- Job: closes the left front corner of the hood on a self-propelled glass lifter. It keeps rain off the electrics and takes knocks and leaning hands, no working load.
- Datum: x to the left from the machine's centre plane, y rearward from the front axle, z up from the floor. All points lie on outer faces.
- Centre strip: a removable cover whose edge is at x = 141. Its profile rises upright at y = -112 to z = 475, then leans back to y = -13, z = 636.
- Shoulder panel, 2 mm sheet: met along (143, -13, 636), (210, -13, 636), (311, -2, 593).
- Side panel, 2 mm sheet: met along (305, -77, 420), (305, -77, 475), (311, -2, 593).
- A flat ledge lies below at z = 418.
- The joints to shoulder and side must disappear under paint.
- 40 a year.

Forty a year rules out a pressed corner, so this is one piece of 2 mm DC01, laser cut and folded. Flat facets meet all three neighbours: two continue the strip's upright and sloping faces out to x = 210, and two turn from there to the side panel.

The four facets meet at one point, where their angles add up to about 350°. They can't unfold into one flat sheet, so three lines are folds, with a 2 mm inside radius, and the fourth, the short upright line below the knee, stays a seam.

Toward shoulder and side the edges are set back to the mitre and 0.1 mm more, which leaves a tight seam to weld and grind flush. The inner edge stops at x = 143, so the strip lifts off past a 2 mm gap. The bottom edge ends 2 mm above the ledge. Cut edges are broken by 0.3 mm.

The part in OpenSCAD (millimetres):

```openscad
// Left nose corner.

$fn = 96;

SKIN = 2;
SKIN_R = 2;
SEAM = 0.1;
NOSE_Y = -112;
NOSE_Z = 420;
KNEE_Z = 475;
BROW = [-13, 636];
HOOD_SLOPE = 12.6;
SHOULDER_SLOPE = 24;
STRIP_HALF = 141;
STRIP_GAP = 2;
FLAT_HALF = 210;
HOOD_HALF = 370;
NOSE_CORNER = [305, -77];
WAIST_Y = 690;
EDGE_BREAK = 0.3;  // blanks for paint are brushed until their cut edges are broken so far; it is drawn on the edges that a hand meets
eps = 0.01;

function unit(v) = v / norm(v);
function angle(a, b) = atan2(norm(cross(a, b)), a * b);

// The point that three planes share, each given as [origin, normal].
function meet(a, b, c) =
    ((a[0] * a[1]) * cross(b[1], c[1])
        + (b[0] * b[1]) * cross(c[1], a[1])
        + (c[0] * c[1]) * cross(a[1], b[1])) / (a[1] * cross(b[1], c[1]));

// Facets have four corners, counterclockwise as seen from outside.
function normal(points) = unit(cross(points[1] - points[0], points[2] - points[0]));

// How far a facet's flat sheet stays back from a fold or a seam with its neighbour.
function fold_back(a, b) = (SKIN_R + SKIN) * tan(angle(a, b) / 2);
function seam_back(a, b) = SKIN * tan(angle(a, b) / 2) + SEAM;

// The plane through side i, moved inwards.
function side(points, i, back) =
    let (inwards = cross(normal(points), unit(points[(i + 1) % 4] - points[i])))
    [points[i] + inwards * back, inwards];

function inset(points, backs) = [
    for (i = [0:3])
        let (before = (i + 3) % 4)
        meet([points[0], normal(points)], side(points, before, backs[before]), side(points, i, backs[i]))
];

// Flat sheet; outside and inside flag the sides whose edges are broken.
module facet(points, backs, outside, inside) {
    n = normal(points);
    rings = [
        [0, backs + EDGE_BREAK * outside],
        [EDGE_BREAK, backs],
        [SKIN - EDGE_BREAK, backs],
        [SKIN, backs + EDGE_BREAK * inside]
    ];
    polyhedron(
        points = [for (ring = rings) for (p = inset(points, ring[1])) p - n * ring[0]],
        faces = concat(
            [[3, 2, 1, 0], [12, 13, 14, 15]],
            [for (k = [0:2]) for (i = [0:3])
                let (j = (i + 1) % 4)
                [4 * k + i, 4 * k + j, 4 * k + 4 + j, 4 * k + 4 + i]]
        )
    );
}

// The bend between side i of one facet and side j of another, as long as both reach.
module fold(one, one_backs, i, other, other_backs, j) {
    n = normal(one);
    turn = angle(n, normal(other));
    way = unit(cross(n, normal(other)));
    across = cross(way, n);
    p = inset(one, one_backs);
    q = inset(other, other_backs);
    a = p[i];
    span_one = [0, (p[(i + 1) % 4] - a) * way];
    span_other = [(q[j] - a) * way, (q[(j + 1) % 4] - a) * way];
    start = max(min(span_one), min(span_other));
    end = min(max(span_one), max(span_other));
    o = a + way * start - n * (SKIN_R + SKIN);
    steps = ceil($fn * turn / 360);
    r = SKIN_R + SKIN;
    lap = eps * [-sin(turn), cos(turn)];

    multmatrix([
        [n[0], across[0], way[0], o[0]],
        [n[1], across[1], way[1], o[1]],
        [n[2], across[2], way[2], o[2]],
        [0, 0, 0, 1]
    ])
        linear_extrude(height = end - start)
            polygon(concat(
                [[r, -eps]],
                [for (k = [0:steps]) r * [cos(turn * k / steps), sin(turn * k / steps)]],
                [r * [cos(turn), sin(turn)] + lap, SKIN_R * [cos(turn), sin(turn)] + lap],
                [for (k = [steps:-1:0]) SKIN_R * [cos(turn * k / steps), sin(turn * k / steps)]],
                [[SKIN_R, -eps]]
            ));
}

// The outer facets of the hood's left half, each by its corners.
seam = STRIP_HALF + STRIP_GAP;
top_normal = [0, -sin(HOOD_SLOPE), cos(HOOD_SLOPE)];
shoulder_normal = unit([tan(SHOULDER_SLOPE), -tan(HOOD_SLOPE), 1]);
flank_normal = unit([WAIST_Y - NOSE_CORNER[1], NOSE_CORNER[0] - HOOD_HALF, 0]);

brow = [FLAT_HALF, BROW[0], BROW[1]];
knee = [FLAT_HALF, NOSE_Y, KNEE_Z];
foot = [FLAT_HALF, NOSE_Y, NOSE_Z];
corner_knee = [NOSE_CORNER[0], NOSE_CORNER[1], KNEE_Z];
corner_foot = [NOSE_CORNER[0], NOSE_CORNER[1], NOSE_Z];
corner_top = meet(
    [knee, unit(cross(corner_knee - knee, brow - knee))],
    [brow, shoulder_normal],
    [corner_foot, flank_normal]
);

nose_foot = [[seam, NOSE_Y, NOSE_Z], foot, knee, [seam, NOSE_Y, KNEE_Z]];
nose = [[seam, NOSE_Y, KNEE_Z], knee, brow, [seam, BROW[0], BROW[1]]];
corner_low = [foot, corner_foot, corner_knee, knee];
corner = [knee, corner_knee, corner_top, brow];

// Setbacks of the sides: bottom, right, top, left.
nose_foot_backs = [
    0,
    seam_back(normal(nose_foot), normal(corner_low)),
    fold_back(normal(nose_foot), normal(nose)),
    0
];
nose_backs = [
    fold_back(normal(nose), normal(nose_foot)),
    fold_back(normal(nose), normal(corner)),
    seam_back(normal(nose), top_normal),
    0
];
corner_low_backs = [
    0,
    seam_back(normal(corner_low), flank_normal),
    fold_back(normal(corner_low), normal(corner)),
    seam_back(normal(corner_low), normal(nose_foot))
];
corner_backs = [
    fold_back(normal(corner), normal(corner_low)),
    seam_back(normal(corner), flank_normal),
    seam_back(normal(corner), shoulder_normal),
    fold_back(normal(corner), normal(nose))
];

// Cut edges are broken outside, and inside too where they aren't the root of a seam.
union() {
    facet(corner, corner_backs, [0, 1, 1, 0], [0, 0, 0, 0]);
    facet(nose, nose_backs, [0, 0, 1, 1], [0, 0, 0, 1]);
    facet(corner_low, corner_low_backs, [1, 1, 0, 1], [1, 0, 0, 0]);
    facet(nose_foot, nose_foot_backs, [1, 1, 0, 1], [1, 0, 0, 1]);

    fold(corner, corner_backs, 3, nose, nose_backs, 1);
    fold(corner, corner_backs, 0, corner_low, corner_low_backs, 2);
    fold(nose, nose_backs, 0, nose_foot, nose_foot_backs, 2);
}
```
